- This tube carries both handles of a child's ride-on toy through its neck.
- Datum: the tube's middle; distances are along its axis.
- Neck: a round bore, 16.15 mm at its mouths, 38 mm to each side. At the middle it leaves a fore-and-aft space 4.2 mm wide and 24.4 mm long for whatever locates the tube.
- Handles: a 16.1 mm bore, closed 104.8 mm from the middle. Screw bosses up to 6.1 mm thick cross the bore fore and aft at 52 and 76 mm on each side.
- Load: 90 N rearward on one handle, 148 mm from the middle.
- Dry rooms, damp garages.
- 30,000 a year.

The bores fix the outside at 16 mm, which leaves the wall to choose. Mild steel tube with a 1 mm wall is a stock size. It is sawn to 208 mm, which leaves 0.8 mm at each end, then drilled in a jig and zinc plated against damp.

The four cross holes are 6.5 mm, so the bosses pass with at least 0.3 mm to spare. They lie fore and aft, just where the pull stresses the tube most, so the hole at 52 mm decides the wall. There the second moment falls from about 1,330 to 617 mm⁴, and the stress is 90 × 96 × 7.3/617 = 102 MPa against a yield of 235 MPa.

A 3.98 mm hole through the middle takes a 4 x 24 mm pin as a press fit. The pin stands out 4 mm at each side, lies in the neck's space and stops the tube from turning or sliding.

The part in CadQuery (millimetres):

```python
"""Grip tube."""

import cadquery as cq

TUBE_D = 16
TUBE_HALF = 104
GRIP_SCREWS = (52, 76)
TUBE_WALL = 1
TUBE_HOLE = 6.5
CROSS_PIN_D = 4

tube = (
    cq.Workplane("XZ")
    .circle(TUBE_D / 2)
    .circle(TUBE_D / 2 - TUBE_WALL)
    .extrude(TUBE_HALF, both=True)
)

cross_pin = cq.Workplane("YZ").circle(CROSS_PIN_D / 2 - 0.01).extrude(TUBE_D, both=True)
screw_holes = (
    cq.Workplane("YZ")
    .pushPoints([(way * y, 0) for y in GRIP_SCREWS for way in (1, -1)])
    .circle(TUBE_HOLE / 2)
    .extrude(TUBE_D, both=True)
)

result = tube.cut(cross_pin).cut(screw_holes)
```
